Between a greased strain wave gear and a dry motor, a robot joint needs a wall that also supports the motor shaft. Measure forward from the housing floor on which the wall seats.

- Housing: bore 110.5 H6 round the seat; the wall must sit without play. Motor windings begin 1.5 mm behind the floor.
- Gear: its brim, flat from 86 to 111 mm across, seats at 3.5 mm, and its hollow, 58.6 mm across, opens ahead. A turning cam ends at 20 mm.
- On a 102 mm circle: twelve M4 screws from 0° pass through; 4 mm dowels stand at 15° and 195°; M3 housing threads lie at 105° and 285°.
- Shaft bearing: 30 x 42 x 7, from 0 to 7 mm. It must slide under a 42 x 36 mm spring, 2.5 mm high at 170 N.
- Seal: 30 x 37 x 4, fitted from the front, on a shaft track from 9 to 16.5 mm.
- Torque through the clamped faces: 157 N m peak, 284 N m in a collision.
- 800 a year.

The bearing belongs close to the cam, so half of it lies in a 50 mm hub that reaches into the gear's hollow. That uses space which is empty anyway and leaves 4.3 mm a side to the round flexible tube.

The plate is 6061-T6. Its rim and bearing seat are turned in one chucking, which keeps the shaft central. The rim is 110.54 mm and must be held to h5, 0 to 0.015 mm under: in the H6 bore that leaves 0.003 to 0.04 mm of interference, which removes play. An h6 rim could have 0.004 mm of play. Pressing it in also closes the hub slightly, so the bearing seat is bored 0.02 mm over size and the bearing can still slide.

A 33 mm lip, 1.5 mm thick, separates the spring from the 37 mm seal seat.

The disc is 3.5 mm thick. Its front groove, 1.15 mm deep, takes a 1.5 mm O-ring against the brim. The M4 screws clamp the disc, and friction carries the torque: tightened to 3.4 N m they give 3.5 kN each, and 12 x 3.5 kN x 0.15 x 51 mm is 321 N m, enough for a collision too. The faces must stay dry for that. Two countersunk M3 screws hold the disc until the M4 screws are tightened, and 4.1 mm holes pass the dowels.

CAD program (CadQuery, mm):

```python
"""Adapter plate. Parts the gear from the motor, and holds the shaft's main bearing and, from the front, its rear seal.

z = 0 is the hub's front end and z runs rearward, so the housing floor is at z = 15.5.
Stations (..._AT, ADAPTER_END) also run rearward, with the floor at 37.
"""

import cadquery as cq

CLOCKING = 0.1  # play round a dowel that only clocks a piece, which its spigot centres
PRESS = 0.04  # the rim is this much over the housing's bore, both at nominal size
FLOAT = 0.02  # the sliding bearing's seat is this much over size, as pressing the adapter plate in closes it
EDGE, LEAD = 0.3, 0.5  # broken edge, lead-in chamfer
CLEAR = {2: 2.4, 2.5: 2.9, 3: 3.4, 4: 4.5, 6: 6.6}
SUNK_HEAD = 2.24  # head diameter over thread diameter
SINK = 0.05  # countersunk heads lie this far under the face
BODY_D = 111  # the housing's bore round the gear's brim; the plate's seat is a step smaller

RING_PCD = 102
SILVER_COUNT = 12
BRIM_PIN_ANGLE, ADAPTER_ANGLE = 15, 105  # first of each opposite pair
BRIM_AT = 30.5
BRIM_L = 3
ORING_D, ORING_CORD, ORING_GROOVE_W, ORING_GROOVE_DEPTH = 90, 1.5, 2.1, 1.15  # at the brim, squeezed 23%
B6806 = (30, 42, 7)
REAR_SEAL = (30, 37, 4)
REAR_SEAL_AT = 22
MAIN_BEARING_AT = 30
WAVE_SPRING_L = 2.5
LIP_BORE = 33  # of the lip between the spring and the seal
ADAPTER_AT, ADAPTER_HUB_D, ADAPTER_END = REAR_SEAL_AT - LEAD, 50, 37
ADAPTER_D = BODY_D - 0.5

ORING_PCD = ORING_D + ORING_CORD
ADAPTER_FACE = BRIM_AT + BRIM_L - ADAPTER_AT
WAVE_SPRING_AT = MAIN_BEARING_AT - WAVE_SPRING_L

# Half section as (diameter, station) corners
ADAPTER_PLATE = [
    (REAR_SEAL[1], ADAPTER_AT),
    (ADAPTER_HUB_D, ADAPTER_AT),
    (ADAPTER_HUB_D, BRIM_AT + BRIM_L),
    (ADAPTER_D + PRESS, BRIM_AT + BRIM_L),
    (ADAPTER_D + PRESS, ADAPTER_END),
    (B6806[1] + FLOAT, ADAPTER_END),
    (B6806[1] + FLOAT, WAVE_SPRING_AT),
    (LIP_BORE, WAVE_SPRING_AT),
    (LIP_BORE, REAR_SEAL_AT + REAR_SEAL[2]),
    (REAR_SEAL[1], REAR_SEAL_AT + REAR_SEAL[2]),
]

plate = (
    cq.Workplane("XZ")
    .polyline([(d / 2, station - ADAPTER_AT) for d, station in ADAPTER_PLATE])
    .close()
    .revolve(360, (0, 0), (0, 1))
)
plate = plate.faces("<Z").edges("%CIRCLE").chamfer(LEAD)
plate = plate.faces(">Z").edges("%CIRCLE").edges(cq.selectors.RadiusNthSelector(0)).chamfer(LEAD)
plate = plate.edges("%CIRCLE").edges(cq.selectors.RadiusNthSelector(-1)).chamfer(EDGE)

# The brim's seat, looking forward out of the plate: angles run backward here
face = cq.Workplane(cq.Plane(origin=(0, 0, ADAPTER_FACE), xDir=(1, 0, 0), normal=(0, 0, -1)))

# O-ring groove
plate = (
    plate.copyWorkplane(face)
    .circle((ORING_PCD + ORING_GROOVE_W) / 2)
    .circle((ORING_PCD - ORING_GROOVE_W) / 2)
    .cutBlind(-ORING_GROOVE_DEPTH)
)

# Clearance holes, countersunk screws and clocking dowels
plate = (
    plate.copyWorkplane(face)
    .polarArray(RING_PCD / 2, 0, 360, SILVER_COUNT)
    .hole(CLEAR[4])
    .copyWorkplane(face)
    .polarArray(RING_PCD / 2, -ADAPTER_ANGLE, 360, 2)
    .cskHole(CLEAR[3], SUNK_HEAD * 3 + 2 * SINK, 90)
    .copyWorkplane(face)
    .polarArray(RING_PCD / 2, -BRIM_PIN_ANGLE, 360, 2)
    .cskHole(4 + CLOCKING, 4 + CLOCKING + 2 * EDGE, 90)
)

result = plate
```
